Design the window of a bait boat's port bow lamp, which also carries the lamp's circuit board. It closes a rebate 1 mm deep in a flat facet of the ABS deck. In the facet's plane, with x outward and y up, the rebate's corners at half depth are (-27.6, -13.2), (23.2, -13.2), (21.1, 17.9) and (-16.9, 6.5) mm, before they are rounded to a radius of 2.65 mm. The opening in its floor is 2.15 mm smaller all round, and ends 2 mm behind the facet at its top and 8 mm behind it at its lower edge. All these walls slant: for each millimetre inward they shift 0.94 mm in x and 0.47 mm in y. The board measures 33 × 13 × 1.6 mm, carries three white LEDs, and has 2.5 mm holes at (-11.5, -3) and (14.5, -3). The lamp should show as an even patch of light, and rain and spray must stay out. 5,000 a year.

An even patch of light from three LEDs needs a diffusing window, so I use opal polycarbonate, which also takes knocks. It is injection moulded and gated on its lower edge.

The outline follows the rebate with 0.65 mm of play. That is more than a glued pane usually needs, but the rebate's slanting walls shift about 0.5 mm between half depth and either face, and the pane's own sides are square. The rim is 1.2 mm thick and stands 0.2 mm proud. It is bonded to the ledge all round, which makes the seal.

Behind the rim the pane thickens to 2.2 mm in total. This step is set in 2.8 mm from the edge, so it clears the slanting opening.

Two posts, 8 mm long, carry the board and hold the LEDs back, so that their light spreads before it meets the pane. They also keep the board 1 mm clear behind the opening's lower wall. Each has a 1.8 mm hole for a 2.2 mm tapping screw. The lamp is then one unit with its window, and the deck needs no bosses for it.

As drawn, the patch is not even. The opening's upper outer corner lies 11.5 mm beyond the board's edge, so even an LED on that edge, 8 mm behind the pane, throws only about a tenth as much light there as straight ahead. A larger board with more LEDs would not cure it: by their inner end, 7 mm behind the rebate's floor, the opening's lower and inner walls have shifted 6.6 mm in x and 3.3 mm in y, and they shade the pane's lower inner corner. Nor would longer posts: past those walls, light reaches that corner only at 46° or more from square, so each LED gives it at most (1 / (1 + 0.94² + 0.47²))² ≈ 0.23 of the light straight ahead, however far back it stands.

With the board that the brief gives I find no cure, so the lamp misses its even patch. The lead engineer must choose before the lamp is made: keep this board and accept the dim corners, or give it up for an edge-lit backlight panel 2 mm thick, held to the pane's back by 0.5 mm of clear tape. Its three LEDs sit on a narrow strip of board along its top edge, hidden behind the deck's wall. It ends 3 mm inside the opening's lower and inner edges, as those walls come in by up to 2.1 mm at the depth of its back. I have kept the posts, as the brief's board needs them. For the panel they would go, and the pane's flat back would take the tape.

CAD program (CadQuery, mm):

```python
"""Port lens."""

import cadquery as cq

WALL = 2.0  # from the facet to the pane's back
DRAFT = 0.5  # of the posts, in degrees
LENS = [(-26.5, -12.5), (22.5, -12.5), (20.5, 17), (-16.5, 6)]  # on its facet, outward and up
LENS_R, LENS_LEDGE, LENS_RIM, LENS_PROUD, LENS_PLAY = 2, 1.5, 1, 0.2, 0.65
LAMP_AT = (1.5, -3)
LAMP_SCREW = 13
LAMP_POST = 8
SIDES = (1, -1)  # outboard, inboard

LAMP_SCREW_AT = [(LAMP_AT[0] + s * LAMP_SCREW, LAMP_AT[1]) for s in SIDES]
LAMP_Z = -WALL - LAMP_POST

rim = (
    cq.Workplane("XY", origin=(0, 0, LENS_PROUD))
    .polyline(LENS)
    .close()
    .extrude(-(LENS_PROUD + LENS_RIM))
    .edges("|Z")
    .fillet(LENS_R)
)
pane = (
    cq.Workplane("XY")
    .polyline(LENS)
    .close()
    .offset2D(-LENS_LEDGE - 2 * LENS_PLAY, "intersection")
    .extrude(-WALL)
    .edges("|Z")
    .fillet(0.8)
)

lamp = cq.Workplane("XY", origin=(0, 0, LAMP_Z)).pushPoints(LAMP_SCREW_AT)
posts = lamp.circle(4.6 / 2).extrude(LAMP_POST + 0.5, taper=-DRAFT)
screws = (
    cq.Workplane("XY", origin=(0, 0, LAMP_Z))
    .pushPoints(LAMP_SCREW_AT)
    .circle(0.9)
    .extrude(LAMP_POST)
)

result = rim.union(pane).union(posts).cut(screws)
```
